Three planet gears turn on pins that stand out of an output flange. This part supports the pins' free ends and closes the gearbox towards the motor. Depths run rearward from the flange's back face.

- Pins: 4 mm, radius 12, 0/120/240°, ending at 9.2 mm.
- Planets: 19.8 mm across; with washers and float they need 7.5 mm.
- Flange: M2.5 threads, radius 14.8, 60/180/300°, 4.3 mm deep. Round it lies a bearing's inner ring, 34 to 38.5 mm, standing 0.02 mm proud of the back face, which this part must clamp; nothing may touch beyond that.
- Ring gear: tooth tips on 42.48 mm; the part passes through on assembly.
- Shell bore: 42.4 mm, from 6.5 to 10.5.
- Rotor: an 8 mm neck reaches forward to 9.7 and a 5.8 mm sun gear to 1.0; its web begins at 10.9.

The output's peak is 7 N m, and half comes through this part. Grease must stay in front. Make 1,500 a year.

One piece does three jobs: it holds pins, clamps the bearing and keeps grease back. It is turned from 7075-T6 bar, then milled away round three posts.

The posts are 7.5 mm long, which sets the planets' room, and end on 37.8 mm, inside the bearing ring's 38.5 mm. Planet cut-outs of 10.3 mm radius leave 0.4 mm round the teeth.

Behind them is a 3 mm plate, 42 mm across. It slips through the ring gear and runs 0.2 mm clear of the shell; its 8.4 mm hole leaves 0.2 mm round the rotor's neck. The pin holes are 1.8 mm deep, so the plate stays closed behind them.

Half of 7 N m is 3.5 N m. At a friction of 0.15 that needs 3.5 / (0.0148 × 0.15 × 3) = 525 N from each M2.5 screw, about 155 MPa in its thread, so no dowels are needed. Screw heads sink 4 mm, clear of the rotor.

The model, in build123d:

```python
"""Short cage.

It is built from its plate's rear face, z = 0, with z towards the output; the flange's back face lies at z = 10.5.
Levels named _Z are measured from the actuator's front face, 6.5 mm ahead of the flange's back face.
"""

import math
from types import SimpleNamespace
from build123d import *

BREAK = 0.2  # chamfer on small edges and the mouths of holes
LEAD_IN = 0.3  # chamfer on seats and spigots
SLIP = 0.03  # play of a spigot or a bonded seat
PRESS = 0.02  # interference of a press fit
CLEARANCE = {2: 2.2, 2.5: 2.7}  # ISO 273 fine holes
DRILL_POINT = 0.3  # height of a 118 degree point, in diameters
FLANGE_DOWEL_R = 12  # radius of the planet pins' circle
THIRDS = (0, 120, 240)  # planets and their pins
BETWEEN = (60, 180, 300)  # posts and their screws
SCREW_THREAD = 2.5
TONGUE_T = 0.5
BEARING_W = 5
BEARING_Z = -1.5  # its front face
FLANGE_BACK_Z = BEARING_Z - BEARING_W
PIN_L = 11.8
PIN_DEPTH, PIN_END_PLAY = 2.6, 0.1  # pressed to the floor of a blind hole in the flange; the cage's hole is blind too
WASHER_T = 0.2
PLANET_W = 6.9
PLANET_FLOAT = 0.2
POST_L = PLANET_W + PLANET_FLOAT + 2 * WASHER_T
CAGE_Z = FLANGE_BACK_Z - POST_L  # front face of the cage's plate
CAGE_PIN_HOLE_D, CAGE_PIN_DEPTH = 4.01, PIN_L + PIN_END_PLAY - PIN_DEPTH - POST_L
POSTS_D = 37.8
SHORT_CAGE_T = 3
POST_CORNER = 0.8
CAGE_SCREW_R = 14.8
CAGE_HEAD_D, CAGE_HEAD_Z = 4.8, -13
CAGE_DOWEL_D, CAGE_DOWEL_L, CAGE_DOWEL_R = 3, 8, 11  # ISO 8734; this cage has none
DOWEL_ROOM = 0.5  # beyond a dowel's free end
SEAL_GAP = 0.2  # radial, of a gap seal
NECK_D = 8
NECK_BORE = NECK_D + 2 * SEAL_GAP
GREASE_PLATE_D = 42  # the short cage's plate, which runs in its housing's rib
SHIFT = 0.3  # suns plus, planets and rings minus
BACKLASH = 0.02
RING_ADDENDUM = 0.9  # in modules; cut back to clear the planets' roots


def gear(module, teeth, shift=0.0, thinned=0.0):
    pitch_d = module * teeth
    return SimpleNamespace(module=module, teeth=teeth, shift=shift, thinned=thinned, pitch_d=pitch_d,
                           tip_d=pitch_d + 2 * module * (1 + shift), root_d=pitch_d - 2 * module * (1.25 - shift))


def stage(module, sun, planet):
    ring = gear(module, sun + 2 * planet, -SHIFT)
    ring.tip_d, ring.root_d = ring.pitch_d - 2 * module * RING_ADDENDUM, ring.pitch_d + 2 * module * (1.25 - SHIFT)
    return SimpleNamespace(sun=gear(module, sun, SHIFT), planet=gear(module, planet, -SHIFT, BACKLASH), ring=ring,
                           pin_r=module * (sun + planet) / 2, ratio=1 + ring.teeth / sun)


SINGLE_STAGE = stage(0.4, 12, 48)  # 10:1
ENCODER_MODULE, ENCODER_BACKLASH = 0.3, 0.06
SHORT = SimpleNamespace(
    name="Short", index=0, length=45, housing_l=27, cover_t=3.8,
    place=(0, 0), yaw=0, output_angle=49,
    mouth_d=35.6, notch_depth=2.8, notch_corner=0, screws=(30, 135, 165, 210, 315, 345), small_screws=(), jacks=(), dowels=(),
    tongue_t=TONGUE_T, pocket_to=16, pocket_depth=1.5, window_w=15, cover_window=(-7.5, 8.7), lamp_angle=-13,
    collar_d=37.6, collar_z=-1,
    ring_gear_l=5.7, seat_l=8, rib_d=GREASE_PLATE_D + 2 * SEAL_GAP, key_l=6,
    cage_d=GREASE_PLATE_D, cage_t=SHORT_CAGE_T, cage_bore=NECK_BORE,
    planet_room_r=10.3, sun_room_r=10.3, cage_dowels=(),  # friction under the cage's screws holds three times its share of 7 N m
    input=SINGLE_STAGE, output=SINGLE_STAGE, ratio=SINGLE_STAGE.ratio, sun_l=8.7,
    pinion=gear(ENCODER_MODULE, 27), wheel=gear(ENCODER_MODULE, 40, thinned=ENCODER_BACKLASH),  # repeat after 4 output turns
    rated=3, peak=7, rpm=410, payload=1.5, grams=310)


def polar(r, angle):
    return r * math.cos(math.radians(angle)), r * math.sin(math.radians(angle))


def circle_of(r, angles, z=0, rear=False):
    """Places for holes on a circle, in a face that looks to the output or to the rear."""
    return [Location((*polar(r, a), z), (180 if rear else 0, 0, 0)) for a in angles]


def corners(profile):
    """The (diameter, z) corners of a turned profile; a third number chamfers its corner."""
    points = []
    for before, (d, z, *size), after in zip(profile[-1:] + profile, profile, profile[1:] + profile[:1]):
        for other in (before, after) if size else ():
            share = size[0] / math.hypot((other[0] - d) / 2, other[1] - z)
            points.append((d + (other[0] - d) * share, z + (other[1] - z) * share))
        if not size:
            points.append((d, z))
    return points


def half_section(profile):
    with BuildSketch(Plane.XZ) as sketch:
        with BuildLine():
            Polyline([(d / 2, z) for d, z in corners(profile)], close=True)
        make_face()
    return sketch.sketch


class Drilled(BasePartObject):
    """A hole into the face at each location, with a chamfered mouth, ending in the drill's point or flat."""

    def __init__(self, d, depth, mouth=BREAK, point=True):
        top = [(0, 0), (d + 2 * mouth, 0), (d, -mouth)] if mouth else [(0, 0), (d, 0)]
        section = half_section([*top, (d, -depth), (0, -depth - DRILL_POINT * d * point)])
        super().__init__(Solid.revolve(section.face(), 360, Axis.Z), mode=Mode.SUBTRACT)


def cage_back(unit):
    return CAGE_Z - unit.cage_t


def cage_profile(unit):
    top = unit.cage_t + POST_L
    plate = [(POSTS_D, unit.cage_t), (unit.cage_d, unit.cage_t, BREAK)] if unit.cage_d > POSTS_D else []
    return [(unit.cage_bore, top, BREAK), (POSTS_D, top, BREAK), *plate, (unit.cage_d, 0, LEAD_IN), (unit.cage_bore, 0, LEAD_IN)]


def cage_room(unit, z=0):
    """What is milled away round the three posts."""
    with BuildSketch(Plane.XY.offset(z)) as sketch:
        Circle(POSTS_D / 2 + POST_CORNER)
        with PolarLocations(FLANGE_DOWEL_R, len(THIRDS)):
            Circle(unit.planet_room_r, mode=Mode.SUBTRACT)
        Circle(unit.sun_room_r, mode=Mode.SUBTRACT)
        Circle(POSTS_D / 2 + SLIP, mode=Mode.INTERSECT)
        fillet(sketch.vertices(), POST_CORNER)
        posts = sketch.sketch
        Circle(POSTS_D)
        add(posts, mode=Mode.SUBTRACT)
    return sketch.sketch


unit = SHORT

top = unit.cage_t + POST_L
with BuildPart() as cage:
    revolve(half_section(cage_profile(unit)), Axis.Z)
    extrude(cage_room(unit, unit.cage_t), amount=POST_L, dir=(0, 0, 1), mode=Mode.SUBTRACT)
    with Locations(circle_of(FLANGE_DOWEL_R, THIRDS, unit.cage_t)):
        Drilled(CAGE_PIN_HOLE_D, CAGE_PIN_DEPTH, LEAD_IN, point=False)
    with Locations(circle_of(CAGE_SCREW_R, BETWEEN, rear=True)):
        Drilled(CAGE_HEAD_D, CAGE_HEAD_Z - cage_back(unit), 0, point=False)
        Drilled(CLEARANCE[SCREW_THREAD], top, 0, point=False)
    if unit.cage_dowels:
        with Locations(circle_of(CAGE_DOWEL_R, unit.cage_dowels, top)):
            Drilled(CAGE_DOWEL_D + PRESS, CAGE_DOWEL_L / 2 + DOWEL_ROOM, LEAD_IN)

result = cage.part
```
